- Job: carry the last gear of a walking toy's drive on the crankshaft, and key the sliding ring of its slip clutch to that shaft.
- Datum: the bearing face of a clip on the shaft (6.0 mm outside, 0.6 thick). Distances run from it toward the clutch spring.
- Shaft: hexagon, 3.0 mm across flats.
- Gear: 7.5 mm bore ending at 3.25; a 10.0 mm recess, with its floor at 1.15, opens toward the clip. Nothing may stand past the gear's near face, at -0.75.
- Ring: from 3.85 to the spring's seat at 6.85; bore 5.6, with four slots 2.0 wide out to 3.65 radius. It slides back 0.6 to slip.
- Spring: 5.7 mm inside, from 6.85 to a washer at 13.85.
- Loads: 18 N thrust toward the clip, 22 N while slipping; 0.15 N m.
- Greased, indoors. 100,000 a year.

The bush has three jobs on one axis: bearing, key and thrust stop. Acetal suits the slipping gear, and one moulding does all three.

- A 9.6 mm flange, 1.8 thick, sits in the gear's recess and takes the thrust. A 6.4 mm pocket in its face bears on the clip and surrounds it, so the clip can't leave its groove.
- The gear turns on a 7.4 mm journal, which runs 0.3 past the gear and stops 0.3 short of the ring. The ring can therefore always close the clutch.
- Four ribs, 1.8 wide, key the ring. At 0.15 N m each carries 150/(4 × 3.15) = 12 N on about 2 mm², or 6 MPa. They end 0.3 before the spring's seat, so the spring presses only on the ring.
- The sleeve tapers to 5.3 mm and reaches 2.5 mm into the spring to centre it.
- The 3.1 mm hexagon slides on to the shaft by hand.

CAD program (CadQuery, mm):

```python
"""Thrust bush. Keyed on the crankshaft, it carries the output gear and passes the spring's push to the clip in its pocket.

Z = 0 is the flange's outer face, at -0.65 from the brief's datum, and the spring lies toward -Z: a distance in the brief is -0.65 - Z.
"""

import math
import cadquery as cq

LEAST_DRAFT = 0.55
RUN = 0.2
END_PLAY = 0.3
SHAFT_AF = 3
HEX_PLAY = 0.1
CLIP_OUTER = 6
CLIP_Z = 1.95
WHEEL_FACE = 3.5
OUTPUT_FACE = 4
MOTOR_Z = 12
CROWN_ROOT = 3.3
CROWN_THICK = 2
CROWN_Z = MOTOR_Z - CROWN_ROOT - CROWN_THICK
SECOND_Z = CROWN_Z - END_PLAY
THIRD_Z = SECOND_Z - WHEEL_FACE - END_PLAY
OUTPUT_Z = THIRD_Z - WHEEL_FACE - END_PLAY
RATCHET_HIGH = 0.6
BUSH_D, BUSH_FLANGE, BUSH_Z = 7.4, (9.6, 1.8), OUTPUT_Z - 0.1
SLEEVE_D, SLEEVE_LENGTH, SPLINES, SPLINE_WIDE = 5.4, 10, 4, 1.8
SPRING_SEAT = 3
RING_Z = OUTPUT_Z - OUTPUT_FACE - RATCHET_HIGH


def taper(root, tip, draft):
    return abs(root - tip) * math.tan(math.radians(draft))


def turned(points):
    """A solid of revolution about Z, from (radius, z) points."""
    return cq.Workplane("XZ").polyline(points).close().revolve(360, (0, 0), (0, 1))


def splines(top, bottom):
    """The ribs on which the clutch ring slides."""
    length = BUSH_D / 2 - 0.15
    key = (
        cq.Workplane("XY", origin=(0, 0, bottom))
        .center(length / 2, 0)
        .rect(length, SPLINE_WIDE)
        .extrude(top - bottom)
    )
    return [key.rotate((0, 0, 0), (0, 0, 1), k * 360 / SPLINES) for k in range(SPLINES)]


pocket, shoulder = -CLIP_Z - BUSH_Z, RING_Z + END_PLAY - BUSH_Z
pocket_r = CLIP_OUTER / 2 + RUN
sleeve_r = (SLEEVE_D - 0.1) / 2

bush = turned([
    (0, pocket),
    (pocket_r, pocket),
    (pocket_r, 0),
    (BUSH_FLANGE[0] / 2, 0),
    (BUSH_FLANGE[0] / 2, -BUSH_FLANGE[1]),
    (BUSH_D / 2, -BUSH_FLANGE[1]),
    (BUSH_D / 2, shoulder),
    (sleeve_r + taper(shoulder, -SLEEVE_LENGTH, LEAST_DRAFT), shoulder),
    (sleeve_r, -SLEEVE_LENGTH),
    (0, -SLEEVE_LENGTH),
])

for rib in splines(shoulder, RING_Z - SPRING_SEAT + END_PLAY - BUSH_Z):
    bush = bush.union(rib)

# Hexagon for the crankshaft, corners on X, with a conical lead at its mouth
across = SHAFT_AF + HEX_PLAY
hexagon = (
    cq.Workplane("XY", origin=(0, 0, pocket))
    .polygon(6, across / math.cos(math.radians(30)))
    .extrude(-SLEEVE_LENGTH - pocket)
)
lead_r = across / 2 - 0.1 + 0.45
lead = turned([(0, pocket), (lead_r, pocket), (lead_r - 0.45, pocket - 0.45), (0, pocket - 0.45)])

result = bush.cut(hexagon).cut(lead)
```
